Design the pin that joins a lift crank to its rod. The lift raises 1,000 kg racks many times a shift, and the pin sees up to 11.4 kN across its axis while the rod swings on it.

Distances are from the crank's outer face, in mm. The crank has a Ø28 bore 24 deep from that face, then a Ø36 sink 3 deep, which the gearbox flange shuts off once the crank is bolted on. Outside the face the rod's plain bush, bore 20, runs from 0.7 to 17.2. The rod is held on by a DIN 471 circlip for a 20 mm shaft. The pin must not turn or creep in the crank. One per robot, 1,500 robots a year, indoors with little maintenance.

The load acts in the middle of the bush, 9 mm from the crank, so it bends the pin with 102 N m. On a 20 mm journal that is 131 MPa, before the notch at its root. 42CrMo4 carries this and can be hardened, so the pin is turned, its journal is induction-hardened against wear in the bush, and it is ground.

The seat is thicker than the journal, 28.05 mm in the 28 mm bore, and the press fit keeps it from turning. The step between them has a radius of 0.6 mm, which ends just before the bush begins at 0.7.

A head of 31 × 2.5 mm lies in the sink. It stops the pin from being drawn out toward the rod, and the gearbox flange stops it the other way. The circlip groove starts 17.4 mm out, which leaves 0.2 mm between bush and circlip.

The part in OpenSCAD (millimetres):

```openscad
// Crank pin. Pressed into the crank by a seat that is thicker than its journal; the head's underside lies on z = 0.

$fn = 96;

BUSH_20 = [20, 23, 16.5, 30];
CIRCLIP_20 = [1.2, 19, 1.3, 4, 2.6];  // DIN 471: thickness, groove, its width, lug, back
FIT = 0.04;  // off a running shaft's diameter
END_PLAY = 0.2;  // along it
PIN_D = 20;
PIN_TIP = 3;
ROD_T = 15.5;
CRANK_PIN_SEAT = [28, 24];  // diameter and length
CRANK_PIN_PRESS = 0.05;  // interference
CRANK_PIN_HEAD = [31, 2.5];  // diameter and height
CRANK_PIN_ROOT = 0.6;  // the radius under the journal
FLANGE_T = (BUSH_20[1] - BUSH_20[0]) / 2;
ROD_PITCH = ROD_T + FLANGE_T + END_PLAY;  // the room that a bushed rod takes on its pin
CRANK_PIN_GRIP = CRANK_PIN_SEAT[1] + ROD_PITCH + END_PLAY;

seat_l = CRANK_PIN_SEAT[1];
head_t = CRANK_PIN_HEAD[1];
seat = (CRANK_PIN_SEAT[0] + CRANK_PIN_PRESS) / 2;
head = CRANK_PIN_HEAD[0] / 2;
journal = (PIN_D - FIT) / 2;

// Radii and heights of the journal's end, with its circlip groove.
function pin_end(r, grip) =
    let (groove = CIRCLIP_20[1], slot = CIRCLIP_20[2], tip = -grip - slot - PIN_TIP)
    [
        [r, -grip], [groove / 2, -grip], [groove / 2, -grip - slot],
        [r, -grip - slot], [r, tip + 1], [r - 1, tip], [0, tip]
    ];

function arc(centre, r, from, to, steps = 12) =
    [for (i = [0:steps]) let (a = from + (to - from) * i / steps) centre + r * [cos(a), sin(a)]];

module crank_pin() {
    rotate_extrude()
        polygon(concat(
            [
                [0, head_t], [head - 0.5, head_t], [head, head_t - 0.5], [head, 0],
                [seat, 0], [seat, 1 - seat_l], [seat - 0.3, -seat_l]
            ],
            arc([journal + CRANK_PIN_ROOT, -seat_l - CRANK_PIN_ROOT], CRANK_PIN_ROOT, 90, 180),
            pin_end(journal, CRANK_PIN_GRIP)
        ));
}

crank_pin();
```
